This is the upright post that an assembly arm is clamped to and slid along. Measure from its lower end. The lowest 180 mm sit in a split iron socket, bored Ø90. Above it, the arm's split sleeve, also bored Ø90 and 370 mm long, can be clamped with its lower end anywhere from 186 to 286 mm. The sleeve goes on from above and must slide freely when slack. The head of an M6 cap screw, Ø10, must stop the sleeve's top edge at 656 mm. A pressed cap with a spigot of Ø79.05 x 8 closes the upper end. The arm bends the post with up to 200 N m, and the tool's height depends on its stiffness. Weight counts, as the whole machine is near its limit. Dry indoor air; 12 a year.

Bending of 200 N m is light for a post of this diameter, so stiffness and weight decide. A solid Ø90 bar of this length would weigh 35 kg. A tube with a 78 mm bore weighs under 9 kg and keeps 44 per cent of the stiffness. Its stress is 200,000 × 45 / 1.4 million = 6 MPa.

I use S355 tube, turned at the ends and ground outside to Ø89.95. That leaves 0.05 mm in the Ø90 bores, so the sleeve slides when slack and its clamp has little gap to close. The column is 702 mm long, which leaves 46 mm above the raised sleeve. An M6 hole through the wall at 661 mm puts the lower edge of the screw's head at 656. The upper end has a 1 mm chamfer outside, to lead the sleeve on, and a Ø79 seat inside for the cap, 10 mm deep so that the spigot does not touch bottom.

The model, in CadQuery:

```python
"""Column."""

import cadquery as cq

HEIGHT_RANGE = 100
ARM_Z = 477  # middle of the first link above the bench; all heights on the arm count from here
LEAD_IN = 0.5
HEAD = {3: 5.5, 4: 7, 5: 8.5, 6: 10, 8: 13, 10: 16}  # ISO 4762
SOCKET_FLOOR = 50
COLUMN_D, COLUMN_PLAY, COLUMN_BORE, COLUMN_TOP = 90, 0.05, 78, 752  # the column is a tube
CAP_SPIGOT_D = 79
CAP_SPIGOT_L = 8
SLEEVE_TOP = 129

COLUMN_L = COLUMN_TOP - SOCKET_FLOOR
HEIGHT_STOP_Z = ARM_Z + SLEEVE_TOP + HEIGHT_RANGE + HEAD[6] / 2  # a screw's head ends the height setting

r, bore, seat = (COLUMN_D - COLUMN_PLAY) / 2, COLUMN_BORE / 2, CAP_SPIGOT_D / 2
column = (
    cq.Workplane("XZ")
    .polyline([
        (bore, 0), (r - LEAD_IN, 0), (r, LEAD_IN),
        (r, COLUMN_L - 1), (r - 1, COLUMN_L),
        (seat + LEAD_IN, COLUMN_L), (seat, COLUMN_L - LEAD_IN),
        (seat, COLUMN_L - CAP_SPIGOT_L - 2), (bore, COLUMN_L - CAP_SPIGOT_L - 2),
    ])
    .close()
    .revolve(360, (0, 0, 0), (0, 1, 0))
)

height_stop = (
    cq.Workplane("XZ", origin=(0, r + 1, HEIGHT_STOP_Z - SOCKET_FLOOR))
    .circle(6 / 2)
    .extrude(10 + 1)
)

result = column.cut(height_stop)
```
